In the last planetary stage of a walking robot's leg drive, three pins on a 56.25 mm circle each carry a planet gear and pass the output's peak torque of 340 N m on; 480 pins are needed a year. Measured rearward from the aluminium output flange, a cheek with a 16 mm bore fills 0 to 4 mm, the planet and its washers 4 to 21.2 mm, and a second such cheek 21.2 to 25.2 mm, with another carrier turning 0.8 mm behind that. The planet's 16 mm long needle bearing has no inner ring and rolls on the pin at 16 mm diameter, in grease, and the flange offers a reamed hole of 7.98 mm, 8.5 mm deep, in line with each pin.

Needles that run straight on the pin need a hard, ground surface, so it is turned oversize from 16MnCr5, case-hardened to 60 HRC and ground. The journal is 15.99 mm in diameter and 24.7 mm long. It lies in both cheeks, ends flush with the rear one and stops 0.5 mm short of the flange.

An 8 mm stub goes on into the flange as a press fit, so the pin is also the dowel between carrier and flange. At peak torque each stub takes 340 / (3 × 0.0281) = 4.0 kN, which is 80 MPa of shear.

A blind bore of 10 mm, 19 mm deep, takes out weight from the rear. In the middle of the planet the hollow section still sees only about 40 MPa of bending. The bore ends well before the stub, whose root stays solid.

CAD program (CadQuery, mm):

```python
"""Planet pin, drawn about its own axis, with z as in the drive: z = 0 is the drive's mounting face, the output flange's rear face is at z = -12.2, and rearward is -z."""

import cadquery as cq

FINE = 0.01
SHIM = 0.2
LEAD = 0.4  # lead-in chamfer

Z_BEARING = -4  # front face of the output bearing
BEARING = (70, 86, 8)
CLAMP = (4, 0)  # ring behind its inner race: thickness, and how far its middle is set into the bore
Z_HUB = Z_BEARING - BEARING[2] - SHIM + CLAMP[1]
Z_GEAR = Z_HUB - CLAMP[0]

PIN_BORE = (10, 19)
OUTPUT_NEEDLE = (16, 22, 16)
PIN_STUB = (8, 8)
CARRIER = 4
WASHER = 0.5
END_PLAY = 0.1
Z_CAGE = Z_GEAR - OUTPUT_NEEDLE[2] - 2 * (WASHER + END_PLAY) - CARRIER  # rear face of the output carrier, which is the rear cheek


def planet_pin_profile():
    """The journal is ground to h6 for its needles and lies in both cheeks; the stub dowels the carrier to the flange."""
    r, stub = (OUTPUT_NEEDLE[0] - FINE) / 2, PIN_STUB[0] / 2
    face, end = Z_HUB - 0.5, Z_HUB + PIN_STUB[1] + 0.5
    return [
        (0, end),
        (stub - LEAD, end),
        (stub, end - LEAD),
        (stub, face + 0.5),
        (stub + 0.5, face),
        (r - LEAD, face),
        (r, face - LEAD),
        (r, Z_CAGE + LEAD),
        (r - LEAD, Z_CAGE),
        (0, Z_CAGE),
    ]


bore = cq.Workplane("XY", origin=(0, 0, Z_CAGE)).circle(PIN_BORE[0] / 2).extrude(PIN_BORE[1])

pin = (
    cq.Workplane("XZ")
    .polyline(planet_pin_profile())
    .close()
    .revolve(360, (0, 0), (0, 1))
    .cut(bore)
)

result = pin
```
